- Softens the last contact between a cylinder's piston and its end cap: 0.5 J a stroke, then a steady push of up to 3,117 N.
- Held on a 25 mm neck, 2.1 mm wide, between the piston's flat 54 mm face and a 28 mm shoulder.
- Piston and cap must stop 3 mm apart.
- The cap's floor is a flat ring from 33 to 55 mm across, with a wall round it. Inside 36 mm it is only a 2 mm lip over a seal groove and must not be loaded. An air opening 6.4 mm wide, centred on a 23.2 mm radius, takes about 90 degrees of the ring.
- When the stroke reverses, air must reach the whole piston face at once.
- -20 to +80 °C, oil traces. 20,000 a year.

The job needs a tough rubber that can be hit and then left under load, so I mould it in polyurethane. All its features face one way, so a simple two-part mould with 1 degree of draft releases it.

The bore is 24.3 mm, stretched 3% onto the neck. The web there is 2.4 mm thick, so the 2.1 mm neck squeezes it against the piston and it can't flap. Where the air channels cross it, in four places that make up under a quarter of the way round, it is 2 mm thick and has 0.1 mm of play; the squeezed web on both sides holds it there.

Only the rim, from 37 to 53 mm, is the full 3 mm thick. It lands outside the weak lip and inside the 55 mm wall. Less the cap's air opening and the bumper's own channels, about 770 mm² carries 3,117 N, or about 4 MPa.

Two crossing channels, 5 mm wide and 1 mm deep, cut the rim in four places. Through them and over the thinner web, air spreads across the face while the bumper still lies on the cap.

The part in OpenSCAD (millimetres):

```openscad
// Bumper. Only its rim lands; the thinner web and the channels let air through to the whole piston while it lies on the cap.

$fn = 96;

DRAFT = 1;
BUMPER_D = 53;
BUMPER_T = 3;
BUMPER_BORE = 24.3;
BUMPER_LAND_D = 37;  // it lands on 770 mm2, clear of the lip over the cushion seal: 4 MPa at 10 bar
BUMPER_WEB_T = 2.4;
CHANNEL_W = 5;  // across the bumper's face
CHANNEL_DEPTH = 1;
CHANNEL_ANGLE = 75;
eps = 0.01;

// Ring about the z axis, from [z, diameter] pairs.
module ring(outline) {
    rotate_extrude()
        polygon([for (p = outline) [p[1] / 2, p[0]]]);
}

// Channel along the y axis, wider at the face than at its floor.
module channel() {
    floor_w = CHANNEL_W - 2 * CHANNEL_DEPTH / tan(CHANNEL_ANGLE);
    rotate([90, 0, 0])
        linear_extrude(2 * BUMPER_D, center = true)
            polygon([
                [-floor_w / 2, BUMPER_T - CHANNEL_DEPTH],
                [floor_w / 2, BUMPER_T - CHANNEL_DEPTH],
                [CHANNEL_W / 2, BUMPER_T],
                [CHANNEL_W / 2, BUMPER_T + eps],
                [-CHANNEL_W / 2, BUMPER_T + eps],
                [-CHANNEL_W / 2, BUMPER_T]
            ]);
}

module bumper() {
    lean = 2 * BUMPER_T * tan(DRAFT);
    step = BUMPER_T - BUMPER_WEB_T;
    difference() {
        ring([
            [0, BUMPER_BORE],
            [0, BUMPER_D],
            [BUMPER_T, BUMPER_D - lean],
            [BUMPER_T, BUMPER_LAND_D],
            [BUMPER_WEB_T, BUMPER_LAND_D - 2 * step],
            [BUMPER_WEB_T, BUMPER_BORE + lean]
        ]);
        for (a = [0, 90])
            rotate([0, 0, a])
                channel();
    }
}

bumper();
```
